- A small bearing plate in a dial indicator. It holds the rear jewel of the pinion that meshes with the spindle's rack, and the anchor peg of the return spring.
- Datum: dial centre on the spindle axis; x along the spindle, y up as seen from the dial, z towards the dial.
- Jewel: 2.0 across, 0.6 thick, front face at z = -2.2, at (5.03, -3.35).
- Peg: 1.52 across, at (1.7, -4.4), pulled by 0.8 N.
- Two pillars at (4.6, -9.6) and (9.2, -6.2): shoulders at z = -2.2, spigots 2.47 across and 0.9 long, M1.6 screws with 3.2 mm heads.
- The spindle is 4 mm across. The movement goes in from the front with the spindle already fitted, turned 20 degrees clockwise about the dial centre; the cock must then pass beside it.
- Case bore: 28 mm.
- Worst load on the jewel: about 70 N sideways.
- 10,000 a year.

Passing the spindle decides the outline. I join the four hole centres and add 2.5 mm all round. Turned 20 degrees, the nearest edge lies 2.2 mm from the spindle's axis, against its 2.0 mm radius. Turned back, the cock slips under the spindle with 0.2 mm between them. The same margin leaves 1.25 mm of metal around the largest holes and 0.4 mm to the case bore.

It is stamped from 1 mm brass C260, which takes the 0.6 mm jewel with metal to spare and stands 0.1 mm above the spigots, so the screws clamp it. At 70 N the jewel presses on its seat with 70 / (2.0 × 0.6) = 58 MPa, which brass bears.

The holes are reamed after stamping: 1.98 for the jewel and 1.5 for the peg, both press fits, and 2.5 over the spigots, so that the cock comes off with its two screws.

The part in CadQuery (millimetres):

```python
"""Rack cock. x and y are the brief's; z = 0 here is the rear face, which lies at z = -3.2 in the brief."""

import math
import cadquery as cq

PRESS = 0.02


def toward(radius, angle, origin=(0, 0)):
    return origin[0] + radius * math.cos(math.radians(angle)), origin[1] + radius * math.sin(math.radians(angle))


ANCHOR = (1.7, -4.4)
PEG_D = 1.5
MODULE = 0.3
SHIFT = 0.5
RACK_LEAVES = 10
LEAVES = 8
FIRST_TEETH = 64
RACK_LINE = 1.7


def centres(teeth):
    return MODULE * (teeth + LEAVES) / 2


COUNTER = toward(5.5, 105)
FIRST_Y = -(RACK_LINE + MODULE * (RACK_LEAVES / 2 + SHIFT))
FIRST = (COUNTER[0] + math.sqrt(centres(FIRST_TEETH) ** 2 - (COUNTER[1] - FIRST_Y) ** 2), FIRST_Y)
SHEET = 1
CORNER = 2.5
JEWEL_D = 2
JEWEL_SEAT = JEWEL_D - PRESS  # a jewelling reamer
PILLAR_SPIGOT_D = 2.5
COCK_PILLARS = [(4.6, -9.6), (9.2, -6.2)]
RACK_COCK_SEATS = [(JEWEL_SEAT, FIRST), (PEG_D, ANCHOR)] + [(PILLAR_SPIGOT_D, xy) for xy in COCK_PILLARS]
seats = RACK_COCK_SEATS

plate = (
    cq.Workplane("XY")
    .polyline([xy for _, xy in seats])
    .close()
    .offset2D(CORNER)
    .extrude(SHEET)
)
for d, xy in seats:
    plate = plate.faces(">Z").workplane(origin=(0, 0, SHEET)).pushPoints([xy]).hole(d)

result = plate
```
